Two of these side pieces, 44 mm apart, form the tilting block that carries a 380 kg pane on a glass lifter. Distances are from the tilt axis, with the pane upright. A 44 mm hub lies on that axis. A 20 mm link pin sits 52 mm ahead and 110 mm up, and its link pulls with up to 19 kN. An upright 44 mm swivel hub stands between the pair, 92 mm ahead, from 49 mm below to 27 mm above. A level index plate is welded on at 17 mm above, from 84 mm ahead, and a cross plate closes the front at 123 mm. The pane's weight acts 381 mm ahead. Supporting cheeks leave 80 mm across. Indoor use, 300 a year.

The piece turns the link's pull into a moment that holds the pane, so it must be strong between the link pin and the swivel hub. I cut it by laser from 10 mm S355, weld the pair to the hubs, and zinc-plate the block. The pair measures 64 mm overall, which leaves 8 mm to each cheek.

The forward part is 66 mm deep. At 77 mm ahead of the axis the pane bends the pair by 3.73 kN × 304 mm = 1,133 N m. Over a section modulus of 14,520 mm³ that is 78 MPa.

The upward arm meets the forward part at this same place, so the corner has a 20 mm radius. I estimate the peak there at 150 MPa, still to be tested. The index plate's weld begins 7 mm further on, clear of the radius.

Round the link pin the outline has a 22 mm radius. Each ear takes 9.5 kN on 2 × 12 × 10 mm of steel, or 40 MPa. The pin holes are reamed in line to 20 mm after welding. Cut at 20 mm they would leave nothing to ream, so the laser cuts them at 19 mm, which leaves 0.5 mm a side.

CAD program (CadQuery, mm):

```python
"""Tilt ear."""

from math import acos, atan2, cos, degrees, dist, radians, sin
import cadquery as cq


def polar(r, angle, about=(0, 0)):
    return about[0] + r * cos(radians(angle)), about[1] + r * sin(radians(angle))


LINK_PIN_D = 20
SEAT_STOCK = 0.5  # a side, left in the link pin's hole, which is reamed after welding
HUB_D = 44
EAR_T = 10
EAR_PIN, EAR_HOLE, BLOCK_Z, BLOCK_FRONT = (52, 110), (28, 114, 10), (-49, 17), 123
EAR_THROAT_X = 77
EAR_THROAT_R = 20


def belted(wheels):
    """The outline of a belt laid anticlockwise round circles (x, y, radius); a negative radius is a hollow corner."""
    normals = [degrees(atan2(b[1] - a[1], b[0] - a[0]) - acos((a[2] - b[2]) / dist(a[:2], b[:2]))) for a, b in zip(wheels, wheels[1:] + wheels[:1])]
    outline = cq.Workplane("XY")
    for k, (x, y, r) in enumerate(wheels):
        turn = (normals[k] - normals[k - 1]) % 360 - 360 * (r < 0)
        start, middle, end = [polar(r, normals[k - 1] + turn * f, (x, y)) for f in (0, 0.5, 1)]
        outline = outline.lineTo(*start) if k else outline.moveTo(*start)
        if r:
            outline = outline.threePointArc(middle, end)
    return outline.close()


low, top = BLOCK_Z
ear = (
    belted([(0, 0, 38), (40, low + 10, 10), (BLOCK_FRONT, low, 0), (BLOCK_FRONT, top, 0), (EAR_THROAT_X, top + EAR_THROAT_R, -EAR_THROAT_R), (62, 78, 12), (*EAR_PIN, 22), (*EAR_HOLE[:2], 14),
            (-30, 80, -46)])
    .moveTo(0, 0).circle((HUB_D + 0.2) / 2)
    .moveTo(*EAR_PIN).circle((LINK_PIN_D - 2 * SEAT_STOCK) / 2)
    .moveTo(*EAR_HOLE[:2]).circle(EAR_HOLE[2] / 2)
    .extrude(EAR_T)
)

result = ear
```
